A casket's full-length lid hinges on the moulding that caps its back wall. That moulding is your part; 300 are needed a year.
- Datum: outer top edge, at mid-length. Overall length is 2,108 mm, with matching ledges meeting it at the corners.
- The wall is 18 mm thick, outer face 52 mm in, top 22 mm down. Corner posts end 40 mm down.
- Four butt hinges, centred 305 and 915 mm either side of the middle. Each leaf is 102 mm long, 31.5 mm deep and 3 mm thick, with 4 mm corners. Its four screws, 4 x 25 mm, lie 12 mm in from the edge at 40 mm either side of the leaf's middle, and 24 mm in at 14 mm either side.
- The lid's rim must lie flat on the ledge when shut.
- The lid weighs about 200 N. A push on the open lid can put about 680 N into the hinge nearest the foot.
- Visible, in polished red-brown wood.

The hinge screws settle the thickness of the outer edge. A 25 mm screw through a 3 mm leaf goes 22 mm into the wood, and the leaf itself is sunk 3 mm. With a 30 mm deep nose, 5 mm of wood remains under the point. A 30 mm screw would reach the underside.

The rest of the section follows the wall: 70 mm wide, 22 mm thick over the wall's top, with an outer lip 40 mm down to the posts. It is cherry, moulded in one length and mitred.

The four seats are routed 3 mm deep so that the leaves lie flush and the rim can close on flat wood. They are open at the back, where the knuckles stand out, and have 0.2 mm of play. The 2.8 mm pilots, 21 mm deep, keep the cherry from splitting near the edge.

The model, in OpenSCAD:

```openscad
/*
Back ledge. x runs along it from mid-length, y inward from its outer edge, and z up from the floor
under the casket: the brief's datum, the outer top edge, lies at z = 340.
*/

$fn = 96;
eps = 0.01;

LENGTH = 2108;
TOP = 340;
PLY = 18;
WALL_OUT = 52;
WALL_IN = WALL_OUT + PLY;
LEDGE_LOW = 300;
WALL_TOP = 318;
// Corners as [y, z] or [y, z, fillet radius]
LEDGE = [[WALL_IN, TOP], [0, TOP, 2], [0, 310, 8], [26, 310, 6], [32, LEDGE_LOW], [WALL_OUT, LEDGE_LOW],
         [WALL_OUT, WALL_TOP], [WALL_IN, WALL_TOP]];
HINGE_PILOT = [2.8, 21];
HINGE_X = [-915, -305, 305, 915];
HINGE_LONG = 102;
LEAF = [31.5, 3];
LEAF_CORNER = 4;
HINGE_SCREWS = [[-40, 12], [-14, 24], [14, 24], [40, 12]];
MORTISE_PLAY = 0.2;
HINGE_PILOTS = [for (h = HINGE_X, s = HINGE_SCREWS) [h + s[0], s[1]]];

function xy(c) = [c[0], c[1]];
function unit(v) = v / norm(v);

// Points of the arc that rounds corner p between its neighbours a and b
function fillet(a, p, b, r) =
    let (
        u = unit(a - p),
        v = unit(b - p),
        half = acos(u * v) / 2,
        centre = p + unit(u + v) * r / sin(half),
        start = p + u * r / tan(half) - centre,
        from = atan2(start[1], start[0]),
        sweep = sign(cross(p - a, b - p)) * (180 - 2 * half),
        steps = ceil($fn * abs(sweep) / 360)
    )
    [for (i = [0:steps]) centre + r * [cos(from + sweep * i / steps), sin(from + sweep * i / steps)]];

function rounded(corners) =
    let (n = len(corners))
    [for (i = [0:n - 1])
        let (c = corners[i])
        each len(c) == 3
            ? fillet(xy(corners[(i + n - 1) % n]), xy(c), xy(corners[(i + 1) % n]), c[2])
            : [c]];

// One length of a mitred frame.
module moulding(corners, long) {
    // The mitres run at 45 degrees from the full length at y = 0
    outer = long / 2 + WALL_IN;
    inner = long / 2 - 2 * WALL_IN;

    intersection() {
        rotate([90, 0, 90])
            linear_extrude(height = 2 * outer, center = true)
                polygon(rounded(corners));
        translate([0, 0, LEDGE_LOW - PLY])
            linear_extrude(height = TOP - LEDGE_LOW + 2 * PLY)
                polygon([[-outer, -WALL_IN], [outer, -WALL_IN], [inner, 2 * WALL_IN], [-inner, 2 * WALL_IN]]);
    }
}

// Seats that are open to the outer edge of their moulding.
module mortises(wide, back, corner) {
    for (x = HINGE_X)
        translate([x, 0, TOP - LEAF[1]])
            linear_extrude(height = LEAF[1] + eps)
                offset(r = corner)
                    offset(delta = -corner)
                        square([wide, 2 * back], center = true);
}

// Drilled holes with their points, going down from the floor of the seats.
module pilots(places, d, deep) {
    for (place = places)
        translate([place[0], place[1], TOP - LEAF[1]])
            rotate_extrude()
                polygon([[0, eps], [d / 2, eps], [d / 2, -deep], [0, -deep - 0.3 * d]]);
}

HINGE_SEAT = [HINGE_LONG + 2 * MORTISE_PLAY, LEAF[0] + MORTISE_PLAY, LEAF_CORNER];

difference() {
    moulding(LEDGE, LENGTH);
    mortises(HINGE_SEAT[0], HINGE_SEAT[1], HINGE_SEAT[2]);
    pilots(HINGE_PILOTS, HINGE_PILOT[0], HINGE_PILOT[1]);
}
```
